A manipulator's shoulder drum swings in a yoke. On one side the drum's output bearing carries it; this part supports the other side. Two are needed a year.

Datum: the swing axis, and the plane of the part's face toward the drum.
- A 6805 bearing (25 × 37 × 7 mm) sits on the drum's trunnion, its drum-side face in the datum plane.
- The drum's end face is 2 mm from that plane and turns.
- The yoke's back plate meets the datum plane with an edge 15 mm thick, its centre line 111.5 mm from the axis. The edge has three M6 threads, at 0 and ±27.5 mm.
- Cables leave through the trunnion's 20 mm bore and need a free way out.
- The loaded arm weighs 610 N, shared with the output bearing, which also takes the tilting moment.
- Dry, dusty rooms.

The job is to hold a bearing 111.5 mm from a bolted edge, without touching the drum 2 mm away. I mill it from 6061 plate, 12 mm thick: 7 mm for the bearing and 5 mm for a lip behind it. The seat is 0.02 mm under the bearing's outside. The lip's 33 mm hole leaves the cables free.

A 100 mm disc surrounds the seat and runs by straight tangents into an 84 mm wide foot, which covers the three screws. If this side took all 610 N, the screws would see 610 × 0.1115 = 68 N m, about 6 MPa across the row of holes. Strength therefore doesn't set the thickness; the bearing and its lip do.

The foot ends flush with the back plate's far face. Three plain 6.6 mm holes let the cheek be aligned on the trunnion before the screws are tightened.

The model, in build123d:

```python
"""Shoulder inner cheek. Z is the swing axis and x runs toward the back plate; the face toward the drum, the datum plane, is at z = 12."""

from collections import namedtuple
from math import acos, atan2, cos, degrees, hypot, radians, sin
from build123d import *

Metric = namedtuple("Metric", "pitch clear head bore key sunk")
METRIC = {3: Metric(0.5, 3.4, 5.5, 6.5, 2.5, 6.72), 4: Metric(0.7, 4.5, 7, 7.8, 3, 8.96), 5: Metric(0.8, 5.5, 8.5, 9.5, 4, 11.2),
          6: Metric(1, 6.6, 10, 11, 5, 13.44), 8: Metric(1.25, 9, 13, 14, 6, 17.92), 10: Metric(1.5, 11, 16, 17.5, 8, 22.4), 12: Metric(1.75, 13.5, 18, 20, 10, 26.88)}
PRESS = 0.02
BALL_BEARING = {"688": (8, 16, 5, 10.6), "6900": (10, 22, 6, 13.8), "6003": (17, 35, 10, 22.8), "6805": (25, 37, 7, 28.8)}
CHEEK_T = 15
INNER_T = 12
BACK_GAP = 104
EDGE_SCREWS = (-55, 0, 55)
Z = Vector(0, 0, 1)
ON_BASE = (Align.CENTER, Align.CENTER, Align.MIN)


def polar(r, angle):
    return r * cos(radians(angle)), r * sin(radians(angle))


def rod(spots, way, d, length, mode=Mode.ADD):
    with Locations(*[Plane(p, z_dir=way) for p in spots]):
        Cylinder(d / 2, length, align=ON_BASE, mode=mode)


def drill(spots, way, d, depth):
    rod(spots, way, d, depth, Mode.SUBTRACT)


def clear(spots, way, m, depth, sunk=0):
    """Clearance holes, counterbored for a cap screw's head if sunk."""
    drill(spots, way, METRIC[m].clear, depth)
    if sunk:
        drill(spots, way, METRIC[m].bore, sunk)


def seat(spot, way, d, depth):
    """A bore that fits, with its lead-in."""
    drill([spot], way, d, depth)
    with Locations(Plane(spot, z_dir=way)):
        Cone(d / 2 + 0.5, d / 2, 0.5, align=ON_BASE, mode=Mode.SUBTRACT)


def tangent_to(r, point):
    """Where the upper tangent from a point touches a circle about the origin."""
    return polar(r, degrees(atan2(point[1], point[0]) + acos(r / hypot(*point))))


def cheek_outline(d, neck, half, end):
    """A disc that runs along +X into a tongue, 2 x half wide from neck to end."""
    x, y = tangent_to(d / 2, (neck, half))
    with BuildSketch() as sketch:
        with BuildLine():
            ThreePointArc((x, y), (-d / 2, 0), (x, -y))
            Polyline((x, -y), (neck, -half), *([(end, -half), (end, half)] if end > neck else []), (neck, half), (x, y))
        make_face()
        if end > neck:
            fillet(sketch.vertices().group_by(Axis.X)[-2], 20)
    return sketch.sketch


def trunnion_seat():
    """Seat of the 6805 bearing in an inner cheek."""
    _, outside, width, _ = BALL_BEARING["6805"]
    seat((0, 0, INNER_T), -Z, outside - PRESS, width)
    drill([(0, 0, 0)], Z, outside - 4, INNER_T)


with BuildPart() as cheek:
    extrude(cheek_outline(100, BACK_GAP + CHEEK_T, 42, 0), INNER_T)
    trunnion_seat()
    clear([(BACK_GAP + CHEEK_T / 2, y / 2, 0) for y in EDGE_SCREWS], Z, 6, INNER_T)

result = cheek.part
```
